- Encloses the upper left side of a mower's engine bay and carries a headlight and an air vent. 500 a year.
- Datum: x to the left of centre, y rearward, z up from the ground; mm.
- Frame rail, 31.75 diameter, through (159, −551, 357), (235, −416, 505), (282, −124, 589) and (287, 257, 606). Four M6 tabs stand 30 outboard of its axis: at 27 % of the first run, 48 % of the second, 20 % and 72 % of the third.
- Lower side panel: outer face x 344, top edge z 362.5.
- Rear cover begins at y 258.
- Vent panel, inside: four M5 fixings at (y, z) (−443, 377), (−380, 473), (−150, 542), (235, 563).
- Headlight: M10 stud at x 256, z 438. Its guard has M5 screws at (x, z) (317, 478), (254, 485), (212, 406), (232, 379).
- Track: inner edge x 369.
- Branches, rain, vibration; often replaced after knocks.

A cover that gets bent and replaced must be cheap one at a time, so it has flat facets only: 1.52 mm DC01, laser-cut and folded, with no press tool.

The side lies at x 344, flush with the panel below and 25 mm from the track. Two facets fold inward from its top edge and follow the rail. A triangular one folds round the front and carries the lamp facet, which leans back about 40°. That makes four bends. The two seams where facets meet are open by 0.4 mm and are welded, which closes the corner into a stiff shell.

The inner edge keeps 17.5 mm from the rail's axis, a gap of 1.6 mm. The 6.6 mm holes sit over the tabs. The side is cut away to a band above and ahead of the vent; the vent's studs are welded behind it, so no hole shows. The lamp facet has an 11 mm hole for the stud and four 6.4 mm holes for M5 clinch nuts.

The model, in CadQuery:

```python
"""Left cover."""

import math
import cadquery as cq
from cadquery import Vector

SKIN = 1.52
SEAM = 0.4  # gap at a seam of a folded piece; its weld is left out
CLEAR = {3: 3.4, 5: 5.5, 6: 6.6, 8: 9, 10: 11, 12: 13, 20: 20.5}  # clearance holes
CLINCH_HOLE = 6.4
BODY_X = 344
WAIST_Z = 363
SILL_Z = 375
BULKHEAD_Y = 258
GUARD_Y = -551
GUARD_Z = 357
RAIL = [Vector(159, GUARD_Y, GUARD_Z), Vector(235, -416, 505), Vector(282, -124, 589), Vector(287, BULKHEAD_Y - 1, 606)]
SHOULDER, WAIST_Y, CREASE_X, RAIL_GAP = Vector(BODY_X, -421, 484), -474, 232, 17.5
CREST_Y = -146
WINDOW = [(BULKHEAD_Y - 1, 553), (-151, 531), (-399, 457), (-430, 390), (-428, WAIST_Z + 1)]  # y, z of the side vent's opening
COVER_BOLTS, TAB_OFFSET = [(0, 0.27), (1, 0.48), (2, 0.2), (2, 0.72)], 30  # length of the rail, and how far along it
LAMP_SCREWS = [(317, 478), (254, 485), (212, 406), (232, 379)]  # x, z on the lamp facet
LAMP_AT = (256, 438)
X, Y, Z = Vector(1, 0, 0), Vector(0, 1, 0), Vector(0, 0, 1)


def level(x=None, y=None, z=None):
    if x is not None:
        return cq.Plane(X * x, normal=X)
    return cq.Plane(Y * y, normal=Y) if y is not None else cq.Plane(Z * z, normal=Z)


def through(a, b, c, out):
    """The plane through three points that faces the way of out."""
    n = (b - a).cross(c - a).normalized()
    return cq.Plane(a, xDir=b - a, normal=n if n.dot(out) > 0 else -n)


def meet(p, q, r):
    a, b, c = p.zDir, q.zDir, r.zDir
    return (b.cross(c) * a.dot(p.origin) + c.cross(a) * b.dot(q.origin) + a.cross(b) * c.dot(r.origin)) / a.dot(b.cross(c))


def spot(plane, **two):
    """The point of a plane that has two given coordinates."""
    return meet(plane, *[level(**{axis: value}) for axis, value in two.items()])


def pierce(part, d, *places, depth=12):
    """Round holes in the part, each at a point and along a direction."""
    for point, up in places:
        part = part.cut(cq.Workplane(cq.Plane(point, normal=up)).workplane(offset=-depth / 2).circle(d / 2).extrude(depth))
    return part


def polygon(*points):
    return cq.Face.makeFromWires(cq.Wire.makePolygon(points, close=True))


def sides(ring):
    return list(zip(ring, ring[1:] + ring[:1]))


def has(ring, a, b):
    return any((a - p).Length + (b - q).Length < 1e-4 for p, q in sides(ring))


def facing(ring):
    return sum((p.cross(q) for p, q in sides(ring)), Vector()).normalized()


def folded(t, out, *facets):
    """A folded sheet of thickness t from the corners of its outer facets. The first faces the way of out; each later one is bent
    from the first facet before it with which it shares an edge, at inside radius t. Other shared edges are open seams."""
    rings, hinges = [list(facet) for facet in facets], []
    if facing(rings[0]).dot(out) < 0:
        rings[0].reverse()
    for k, ring in enumerate(rings[1:], 1):
        j, a, b = next((j, a, b) for j in range(k) for a, b in sides(rings[j]) if has(ring, a, b) or has(ring, b, a))
        if has(ring, a, b):
            ring.reverse()
        hinges.append((j, k, a, b))

    normals, faces, backs = [facing(ring) for ring in rings], [], {}
    for k, (ring, n) in enumerate(zip(rings, normals)):
        face = polygon(*ring)
        for i, (a, b) in enumerate(sides(ring)):
            for j in [j for j in range(len(rings)) if has(rings[j], b, a)]:
                way = (b - a).normalized()
                inward, half = n.cross(way), math.tan(n.getAngle(normals[j]) / 2)
                convex = normals[j].dot(inward) < 0
                bent = any({j, k} == set(h[:2]) for h in hinges)
                back = backs[k, j] = (t + t * convex) * half if bent else t * convex * half + SEAM / 2
                past = []  # the set-back runs out at a corner, and ends in a relief where the edge goes on
                for end, onward, sign in ((a, ring[i - 1] - a, -1), (b, ring[(i + 2) % len(ring)] - b, 1)):
                    rise = onward.dot(inward)
                    run = max(back * onward.dot(way) * sign / rise, 0) + 0.01 if rise > 0.01 else 1.5 * t
                    past.append(end + way * (sign * run))
                face = face.cut(polygon(past[0] - inward, past[1] - inward, past[1] + inward * back, past[0] + inward * back))
        faces.append(max(face.Faces(), key=lambda f: f.Area()))

    solids = [cq.Solid.extrudeLinear(face, n * -t) for face, n in zip(faces, normals)]
    for j, k, a, b in hinges:
        way, n, back = (b - a).normalized(), normals[j], backs[j, k]
        inward = n.cross(way)
        spans = []
        for i, w in ((j, inward), (k, -normals[k].cross(way))):
            corners = [v.Center() - a for v in faces[i].Vertices()]
            spans.append([c.dot(way) for c in corners if abs(c.dot(w) - back) < 1e-3])
        relief = [t * (sum((end - p).Length < 1e-4 for h in hinges for p in h[2:]) > 1) for end in (a, b)]
        p = a + inward * back + way * (max(map(min, spans)) + relief[0])
        q = a + inward * back + way * (min(map(max, spans)) - relief[1])
        centre = p - n * (2 * t) if normals[k].dot(inward) < 0 else p + n * t
        profile = polygon(p, q, q - n * t, p - n * t)
        angle = math.degrees(n.getAngle(normals[k]))
        solids.append(cq.Solid.revolve(profile, angle, centre, centre + n.cross(normals[k]).normalized()))
    return cq.Workplane(obj=solids[0].fuse(*solids[1:], tol=1e-4).clean())


FACETS = [through(RAIL[0], RAIL[1], SHOULDER, Z), through(RAIL[1], RAIL[2], SHOULDER, Z)]  # each holds a length of the shoulder rail
CREST = spot(FACETS[1], x=BODY_X, y=CREST_Y)
FACETS.append(through(RAIL[2], RAIL[3], CREST, Z))
LAMP_PLANE = FACETS[0]
CREASE = spot(LAMP_PLANE, x=CREASE_X, z=WAIST_Z + 1)
CHEEK = through(SHOULDER, CREASE, Vector(BODY_X, WAIST_Y, WAIST_Z + 1), -Y)
RAIL_OUT = [plane.xDir.cross(plane.zDir) for plane in FACETS]  # in each facet, square to the rail
COVER_SPOTS = [(RAIL[k] + (RAIL[k + 1] - RAIL[k]) * part + RAIL_OUT[k] * TAB_OFFSET, FACETS[k].zDir) for k, part in COVER_BOLTS]
LAMP_SPOTS = [spot(LAMP_PLANE, x=x, z=z) for x, z in LAMP_SCREWS]
LAMP_SPOT = spot(LAMP_PLANE, x=LAMP_AT[0], z=LAMP_AT[1])


def make_side_cover():
    edges = [cq.Plane(RAIL[k] + RAIL_OUT[k] * RAIL_GAP, normal=RAIL_OUT[k]) for k in range(3)]  # the gap along the rail
    low, knee = meet(FACETS[0], edges[0], level(z=SILL_Z)), meet(FACETS[0], FACETS[1], edges[0])
    brow, tail = meet(FACETS[1], FACETS[2], edges[1]), meet(FACETS[2], edges[2], level(y=BULKHEAD_Y - 1))
    waist, eave = spot(CHEEK, x=BODY_X, z=WAIST_Z + 1), spot(FACETS[2], x=BODY_X, y=BULKHEAD_Y - 1)
    cover = folded(
        SKIN,
        X,
        [waist, SHOULDER, CREST, eave, *[Vector(BODY_X, y, z) for y, z in WINDOW]],
        [waist, SHOULDER, CREASE],
        [CREASE, SHOULDER, knee, low],
        [SHOULDER, CREST, brow, knee],
        [CREST, eave, tail, brow],
    )
    cover = pierce(cover, CLEAR[6], *COVER_SPOTS)
    cover = pierce(cover, CLINCH_HOLE, *[(p, LAMP_PLANE.zDir) for p in LAMP_SPOTS])
    return pierce(cover, CLEAR[10], (LAMP_SPOT, LAMP_PLANE.zDir))


result = make_side_cover()
```
